Needed: the first driving gear of a small servo, 20,000 a year. Heights are from the motor's mounting face, in mm.
- It sits on a plain Ø1.5 h6 motor shaft that ends at 2.9, and must not slip at 4.2 mN m. The shaft's rear end is open to a tool.
- It drives a 44-tooth plastic wheel: module 0.3, 20°, profile shift −0.35, centres 8.4 apart. The wheel's face runs from 1.6 to 2.8 and can float up by 0.2.
- Total backlash is 0.06, of which the wheel gives 0.03.
- Speed up to 19,000 rpm, reversing constantly.
- The motor's nose ends at 1.0 and a ceiling lies at 3.2. The motor is fitted with this gear already on it, through a bore of Ø5.02.

Module and centre distance leave 12 teeth. A shift of +0.35 matches the wheel and keeps so few teeth from being undercut. Over the tips the gear is 4.4 mm, so it passes the 5.02 bore on its shaft.

There is no room for a screw or a flat, so it is pressed on. The bore is reamed to 1.48 H7 and has a small lead-in at its mouth. That leaves 0.79 mm of metal under the tooth roots, enough in brass to hold the press fit; plastic this thin would creep and let go. Free-cutting brass also turns and hobs cleanly, and hobbing on the finished bore keeps the teeth true to it.

It is 1.6 mm wide and ends flush with the shaft, 0.3 clear of both nose and ceiling. The wheel's 1.2 mm face is fully covered at rest and nearly so when it floats.

The part in build123d (millimetres):

```python
"""Motor pinion, along z from its lower face, which lies 1.3 above the motor's mounting face."""

from math import acos, copysign, cos, pi, radians, sin, tan
from build123d import *

LEAD_IN = 0.3
STAGES = [(0.3, 12, 44), (0.3, 12, 48), (0.45, 10, 30), (0.6, 10, 26)]
TOOTH_FORMS = [(20, 0.35, 0.06), (20, 0.35, 0.05), (25, 0.2, 0.05), (25, 0.2, 0.08)]
PINION_THINNING = [0.03, 0.025, 0.015, 0.015]  # each pinion's share of the backlash; its wheel gives the rest
DEDENDUM = 1.25
PINION_W = 1.6
PINION_LEAD_IN = 0.1
MOTOR_SHAFT_D = 1.5
PINION_BORE = MOTOR_SHAFT_D - 0.02  # reamed H7, a press fit on the h6 shaft
SIDES = (-1, 1)


def turned(*corners):
    """A solid of revolution about z from the corners (radius, z) of its section."""
    with BuildPart() as solid:
        with BuildSketch(Plane.XZ):
            with BuildLine():
                Polyline(*corners, close=True)
            make_face()
        revolve(axis=Axis.Z)
    return solid.part


def cored_hole(d, mouth, floor, lead_in=LEAD_IN, slope=0.0):
    """A hole with a lead-in at its mouth; it has the diameter d at its floor."""
    r = d / 2 + abs(floor - mouth) * slope
    return turned((0, mouth), (r + lead_in, mouth), (r, mouth + copysign(lead_in, floor - mouth)), (d / 2, floor), (0, floor))


def polar(r, angle):
    return r * cos(angle), r * sin(angle)


def gear_outline(module, teeth, pressure_angle, shift, thinning, first_tooth, dedendum=DEDENDUM):
    """Involute teeth, each flank in two arcs, with round roots; the first one points at the angle first_tooth."""
    pressure = radians(pressure_angle)
    pitch = module * teeth / 2
    base, tip, root = pitch * cos(pressure), pitch + module * (1 + shift), pitch - module * (dedendum - shift)
    foot = max(base, root + module / 4)
    lower, upper = ([foot + (tip - foot) * part for part in parts] for parts in ((0, 0.1, 0.3), (0.3, 0.6, 1)))

    def half(r):
        roll = acos(base / r)
        return (pi / 2 + 2 * shift * tan(pressure) - thinning / module) / teeth + tan(pressure) - pressure - tan(roll) + roll

    step = 2 * pi / teeth
    with BuildSketch() as outline:
        with BuildLine():
            for a in (radians(first_tooth) + k * step for k in range(teeth)):
                for side in SIDES:
                    for radii in (lower, upper):
                        ThreePointArc(*[polar(r, a + side * half(r)) for r in radii])
                ThreePointArc(*[polar(tip, a + k * half(tip)) for k in (-1, 0, 1)])
                ThreePointArc(polar(foot, a + half(foot)), polar(root, a + step / 2), polar(foot, a + step - half(foot)))
        make_face()
    return outline.sketch


def pinion_outline(stage, toward, dedendum=DEDENDUM):
    """The pinion of a stage, a tooth toward its wheel."""
    module, teeth, _ = STAGES[stage]
    pressure_angle, shift, _ = TOOTH_FORMS[stage]
    return gear_outline(module, teeth, pressure_angle, shift, PINION_THINNING[stage], toward, dedendum)


# Pressed on flush with the shaft's tip, while an anvil backs the shaft's rear end
with BuildPart() as pinion:
    extrude(pinion_outline(0, 90), amount=PINION_W)
    add(cored_hole(PINION_BORE, 0, PINION_W, PINION_LEAD_IN), mode=Mode.SUBTRACT)

result = pinion.part
```
